We need the piece that leads two sets of cables into the hollow roll axis of a welding robot's forearm and closes its rear mouth. 100 a year.

Datum: the roll axis at the rear cover's outer face; x forward, y left, z up, in mm.

- Cover: 3 thick, 48 hole, three M4 threads on a 64 circle, one on top.
- Plastic sleeve, 46 outside and 42 bore, from x = −0.2 to 168. It turns ±150° with the forearm; your part stands still and must not touch it.
- Torch cable: needs a 20 passage. It comes straight from a socket at x = −68, z = −8.5, through a grommet for a 25 hole.
- Motor loom: two cables of 4.8 and two of 4.4, loose so that they can twist. Its conduit ends in an M20 × 1.5 gland, thread 10 long, nut 24 across flats and 4 thick. The gland seats at x = −31, y = 40, z = 10.8, facing left.

Loads are only cable pull. Expect dust and some spatter.

The two cable sets should not rub as the forearm twists them, so each gets its own way through one stationary tube.

The tube is 40 mm outside, 1 mm clear of the sleeve all round, with a 1.2 mm wall. It ends 4 mm beyond the sleeve, so the cables leave without touching a turning edge. Inside, a 15.8 mm loom tube lies against the top. Four cables fill a third of it, and a 20 mm circle stays free below for the torch cable.

Behind the 76 mm flange the loom turns left through a 28 mm radius bend. Cutting tools can't make that passage, and a mould won't pay at 100 a year, so the part is laser sintered in PA12 as one piece.

The gland's nut drops into a slot from above, which spares a printed thread. A rib braces the bend against conduit pull. A 1.5 mm recess in the flange clears the sleeve's end.

CAD program (CadQuery, mm):

```python
"""Cable guide. Closes the rear mouth of J4, the roll axis, and stands still inside the turning bore sleeve. The wrist's loom comes in by a gland and has a tube of its own,
apart from the torch cable, which comes in by a grommet. Here the cover's outer face lies at x = -83.8, not at 0; y and z are the brief's."""

import math
import cadquery as cq

CLEAR = {3: 3.4, 4: 4.5, 5: 5.5, 6: 6.6, 8: 9, 10: 11, 12: 13.5, 16: 18}
GASKET_GAP = 0.8
ELBOW_BACK = -80
BELT_COVER_T = 3
GUIDE_X = ELBOW_BACK - GASKET_GAP - BELT_COVER_T
GUIDE_D, GUIDE_WALL, GUIDE_END, GUIDE_FLANGE, GUIDE_T, GUIDE_SCREWS = 40, 1.2, 88, 76, 6, (64, 3, 90)  # cable guide, about the J4 axis
TORCH_WAY, TORCH_HOLE, TORCH_ENTRY = (0, -8.5), 25, -122
LOOM_WAY, LOOM_HOLE, LOOM_BEND, GLAND_Y = (0, 10.8), 16, 28, 40  # the four cables fill a third of their tube
GLAND_AT, GLAND_NUT, GLAND_NUT_Y = (GUIDE_X - 3 - LOOM_BEND, LOOM_WAY[1]), (24, 4), GLAND_Y - 3.5
SLEEVE_D = 46


def spun(profile, at=(0, 0)):
    """A profile of (diameter, level) revolved about an axis along X."""
    points = [(level, d / 2) for d, level in profile]
    return cq.Workplane("XY", origin=(0, *at)).polyline(points).close().revolve(360, (0, 0), (1, 0))


def rod(d, a, b, at):
    return cq.Workplane("YZ", origin=(a, *at)).circle(d / 2).extrude(b - a)


inside, loom, bend_x, (flats, nut_t) = GUIDE_D - 2 * GUIDE_WALL, LOOM_HOLE - 0.2, GLAND_AT[0] + LOOM_BEND, GLAND_NUT


def elbow(d):
    return cq.Workplane("YZ", origin=(bend_x, *LOOM_WAY)).circle(d / 2).revolve(90, (LOOM_BEND, 0), (LOOM_BEND, -1))


tube = spun([
    (0, GUIDE_X - GUIDE_T),
    (GUIDE_FLANGE, GUIDE_X - GUIDE_T),
    (GUIDE_FLANGE, GUIDE_X),
    (SLEEVE_D + 3, GUIDE_X),
    (SLEEVE_D + 3, GUIDE_X - 1.5),
    (GUIDE_D, GUIDE_X - 1.5),
    (GUIDE_D, GUIDE_END - 0.5),
    (GUIDE_D - 0.8, GUIDE_END),
    (inside + 0.7, GUIDE_END - 0.5),
    (inside, GUIDE_END - 4),
    (inside, GUIDE_X),
    (0, GUIDE_X),
])

gland_block = (
    cq.Workplane("XZ", origin=(GLAND_AT[0], GLAND_Y, GLAND_AT[1]))
    .rect(flats + 9, flats + 9)
    .extrude(GLAND_Y - (LOOM_BEND - 6))
    .edges("|Y")
    .fillet(8)
)

rib = (
    cq.Workplane("XY", origin=(0, 0, LOOM_WAY[1]))
    .polyline([(bend_x, 0), (bend_x, 34), (GLAND_AT[0], 34), (GLAND_AT[0] + 8, 8)])
    .close()
    .extrude(2, both=True)
)

loom_bore = spun([
    (0, bend_x),
    (LOOM_HOLE, bend_x),
    (loom, GUIDE_X - 1),
    (loom, GUIDE_END - 5),
    (loom + 0.8, GUIDE_END),
    (0, GUIDE_END),
], LOOM_WAY)

torch_bore = spun([
    (0, TORCH_ENTRY),
    (TORCH_HOLE, TORCH_ENTRY),
    (TORCH_HOLE, TORCH_ENTRY + 10),
    (TORCH_HOLE - 5, TORCH_ENTRY + 10),
    (TORCH_HOLE - 5, GUIDE_X),
    (0, GUIDE_X),
], TORCH_WAY)

screw_circle, screw_count, first_screw = GUIDE_SCREWS
screw_holes = (
    cq.Workplane("YZ", origin=(GUIDE_X - GUIDE_T, 0, 0))
    .polarArray(screw_circle / 2, first_screw, 360, screw_count)
    .circle(CLEAR[4] / 2)
    .extrude(GUIDE_T)
)

gland_bore = (
    cq.Workplane("XY", origin=(GLAND_AT[0], 0, GLAND_AT[1]))
    .polyline([
        (0, LOOM_BEND - 1),
        ((LOOM_HOLE + 1) / 2, LOOM_BEND - 1),
        (20.4 / 2, LOOM_BEND + 2),
        (20.4 / 2, GLAND_Y),
        (0, GLAND_Y),
    ])
    .close()
    .revolve(360, (0, 0), (0, 1))
)

# the gland's nut drops in
half = (flats + 0.4) / 2
corner = half / math.cos(math.pi / 6)
nut_slot = (
    cq.Workplane("XZ", origin=(GLAND_AT[0], GLAND_NUT_Y, GLAND_AT[1]))
    .polyline([(-half, flats), (-half, -corner / 2), (0, -corner), (half, -corner / 2), (half, flats)])
    .close()
    .extrude(nut_t + 0.4)
)

guide = (
    tube
    .union(rod(loom + 2 * GUIDE_WALL, GUIDE_X - 2, GUIDE_END - 1, LOOM_WAY))
    .union(rod(TORCH_HOLE + 6, TORCH_ENTRY, bend_x, TORCH_WAY))
    .union(elbow(LOOM_HOLE + 5))
    .union(gland_block)
    .union(rib)
    .cut(elbow(LOOM_HOLE))
    .cut(loom_bore)
    .cut(torch_bore)
    .cut(screw_holes)
    .cut(gland_bore)
    .cut(nut_slot)
)

result = guide
```
